Each motor of a survey aircraft is bolted to a wall in its nacelle. The wall is two equal pieces glued face to face, 6 mm in all; design the piece. Datum: the motor's shaft; mm.

- Two side plates, 3 thick, stand at 18.5 left and right. Each has a tab, 12 high, that goes right through the wall.
- The motor's carrier lies on the front face. Its four screws, at 34 x 34, enter M3 blind nuts with 4 mm barrels, glued in from behind.
- Four screw heads, 5.5 in diameter and 3 high, stand out of the carrier's back on a 25 mm circle, on the diagonals. The shaft's 8 mm collar ends 0.2 short of the wall.
- The nacelle is about 60 wide here. Motor leads pass 32 below the shaft.
- Some air must reach the speed controller behind.
- Thrust 53 N, torque 1.3 N m at peak.
- 6,000 pieces a year.

Half of 6 mm is 3 mm, and birch plywood of that thickness is light, glues well to the side plates and is quickly cut by laser. All features are plain holes through the sheet, so both layers are the same piece.

It is 46 mm square with corners of 8 mm. That holds the nut pattern, leaves foam round it in the nacelle and stays 9 mm above the leads.

The tabs' slots are 3.15 x 12.15. At peak torque each tab pushes with 1.3 N m / 37 mm = 35 N on 3 x 6 mm of wood: 2 MPa.

Four 4.3 mm holes take the blind nuts. Four of 6 mm swallow the screw heads, so that the carrier lies flat, and one of 10 mm keeps the collar from rubbing. Two of 9.2 mm, above and below the shaft, let the cooling air through. At least 3 mm of wood remain between neighbouring holes.

CAD program (CadQuery, mm):

```python
"""Firewall."""

import cadquery as cq

PLY = 3
FIREWALL = 46
CROSS_HOLES = 34
MOTOR_PCD = 25
CHEEK_X = 18.5

CHEEK_TAB = 12

result = (
    cq.Workplane("XY")
    .box(FIREWALL, FIREWALL, PLY, centered=(True, True, False))
    .edges("|Z")
    .fillet(8)
    .faces(">Z")
    .workplane(origin=(0, 0, 0))
    .pushPoints([(-CHEEK_X, 0), (CHEEK_X, 0)])
    .rect(PLY + 0.15, CHEEK_TAB + 0.15)
    .cutThruAll()
    .rarray(CROSS_HOLES, CROSS_HOLES, 2, 2)
    .hole(2 * 2.15)
    .polarArray(MOTOR_PCD / 2, 45, 360, 4)
    .hole(2 * 3)  # round the motor screws' heads
    .pushPoints([(0, 0)])
    .hole(2 * 5)  # round the motor shaft's collar
    .pushPoints([(0, -31 / 2), (0, 31 / 2)])
    .hole(2 * 4.6)  # cooling air
)
```
